This plug closes a tank's socket and carries an electric heater's tubes and its outer box. Distances run outward from the sealing shoulder.

- Screws into a G 1 1/2 socket (47.8 mm, pitch 2.309) at 100 Nm with a 60 mm spanner; a 48 × 55 × 2 gasket lies on the shoulder.
- Holds six 6.5 mm tubes, evenly spaced on a 30 mm circle, and a central 10 mm tube, tight at 10 bar. They end at 18 and 12.
- Live terminals at 24 to 32 reach 18.7 mm from the axis and need 3 mm of air.
- An M4 earth screw is driven from behind.
- The box has 52 mm bores at 15–17, 20–23 and 27–29.4, the middle one sealed by a 2 mm cord ring. It turns, but must neither slide off nor make a full turn. Between 17 and 20 it is hollow, with one 3 mm rib from radius 29.5 outward.
- A loose ring, 49.6 mm bore, sits at 30.5–32.5.
- 10,000 a year, in hot water.

Hot water and brazed tubes call for stainless 316. At 10,000 a year I have it investment cast with hexagon, lug and cup, then turned, drilled and tapped.

The thread is 12 mm long, with a relief behind it and a short 48.1 mm seat that centres the gasket. The hexagon stops at 14.7, just short of the box. Tubes pass through 24 mm of solid metal in holes 0.1 mm oversize, which gives long brazed joints.

The cup is 45 mm across, so the terminals keep 22.5 − 18.7 = 3.8 mm of air. Its floor, at 8, takes the M4 earth thread between two tubes.

The neck is 52 mm, with a groove 1.6 mm deep that squeezes the cord by 20%. A 58 mm ridge at 17.5–19.5 sits in the box's hollow and keeps it on. Its lug reaches radius 32.5 and catches the rib by 3 mm. Behind the neck, a 49 mm journal carries the loose ring and leaves a 2 mm wall round the cup.

The model, in OpenSCAD:

```openscad
// Screw plug.

$fn = 96;
eps = 0.01;

THREAD_D = 47.8;
THREAD_L = 16;
THREAD_CHAMFER = 1.6;
// a short seat between relief and shoulder centres the gasket
RELIEF_D = 44.5;
RELIEF_L = 4;
SEAT_D = 48.1;
SEAT_L = 1.2;
// for a 60 mm spanner
HEX_AF = 60;
HEX_D = 65;
HEX_L = 14.7;
HEX_CHAMFER = 2.5;
// the box grips the neck, the bracket's ring lies round the journal
NECK_D = 52;
NECK_END = 30.2;
JOURNAL_D = 49;
BACK = 33.5;
NECK_CHAMFER = 0.4;
// keeps the box on the neck; its lug stops the box short of a full turn
RIDGE_D = 58;
RIDGE = [17.5, 19.5];
STOP_LUG_W = 8;
NECK_GROOVE = [20.2, 22.8];
// all bare live metal lies inside it
CUP_D = 45;
CUP_FLOOR = 8;
CUP_R = 1;
// M4 for the plug's earth lead
BOND_AT = [0, 16.5];
BOND_TAP = 9;
BOND_DRILL = 12;
BRAZE_PLAY = 0.1;
LEG_PITCH = 15;
SHEATH_D = 6.5;
LEGS = [for (a = [0:60:300]) LEG_PITCH * [cos(a), sin(a)]];
POCKET_D = 10;
CORD_GAP = 1.6;

r = THREAD_D / 2;
root = RELIEF_D / 2;
neck = NECK_D / 2;
journal = JOURNAL_D / 2;
c = NECK_CHAMFER;

module stop_lug() {
    intersection() {
        circle(d = HEX_D);
        translate([-HEX_D, -STOP_LUG_W / 2])
            square([HEX_D, STOP_LUG_W]);
    }
}

module body() {
    rotate_extrude()
        polygon([
            [0, -THREAD_L],
            [r - THREAD_CHAMFER, -THREAD_L],
            [r, THREAD_CHAMFER - THREAD_L],
            [r, -RELIEF_L],
            [root, -RELIEF_L],
            [root, -SEAT_L],
            [SEAT_D / 2, -SEAT_L],
            [SEAT_D / 2, 0],
            [HEX_AF / 2, 0],
            [HEX_D / 2, HEX_CHAMFER],
            [HEX_D / 2, HEX_L],
            [neck, HEX_L],
            [neck, NECK_END - c],
            [neck - c, NECK_END],
            [journal, NECK_END],
            [journal, BACK - c],
            [journal - c, BACK],
            [0, BACK],
        ]);
}

module groove() {
    translate([0, 0, NECK_GROOVE[0]])
        linear_extrude(NECK_GROOVE[1] - NECK_GROOVE[0])
            difference() {
                circle(neck + CORD_GAP);
                circle(neck - CORD_GAP);
            }
}

module around_hex() {
    translate([0, 0, -eps])
        linear_extrude(HEX_L + 2 * eps)
            difference() {
                circle(HEX_D);
                circle(d = HEX_AF / cos(30), $fn = 6);
            }
}

module ridge() {
    translate([0, 0, RIDGE[0]])
        linear_extrude(RIDGE[1] - RIDGE[0]) {
            circle(d = RIDGE_D);
            stop_lug();
        }
}

module cup() {
    rotate_extrude()
        polygon(concat(
            [[0, CUP_FLOOR]],
            [for (i = [0:12])
                let (a = -90 + i * 7.5)
                [CUP_D / 2 - CUP_R + CUP_R * cos(a), CUP_FLOOR + CUP_R + CUP_R * sin(a)]],
            [[CUP_D / 2, CUP_FLOOR + BACK], [0, CUP_FLOOR + BACK]]
        ));
}

// drilled down from the cup's floor
module hole(d, depth = CUP_FLOOR + THREAD_L + eps) {
    translate([0, 0, CUP_FLOOR - depth])
        cylinder(d = d, h = depth + eps);
}

difference() {
    union() {
        difference() {
            body();
            groove();
            around_hex();
        }
        ridge();
    }
    cup();
    hole(POCKET_D + BRAZE_PLAY);
    for (p = LEGS)
        translate(p) hole(SHEATH_D + BRAZE_PLAY);
    translate(BOND_AT) {
        hole(4, BOND_TAP);
        hole(3.3, BOND_DRILL);
    }
}
```
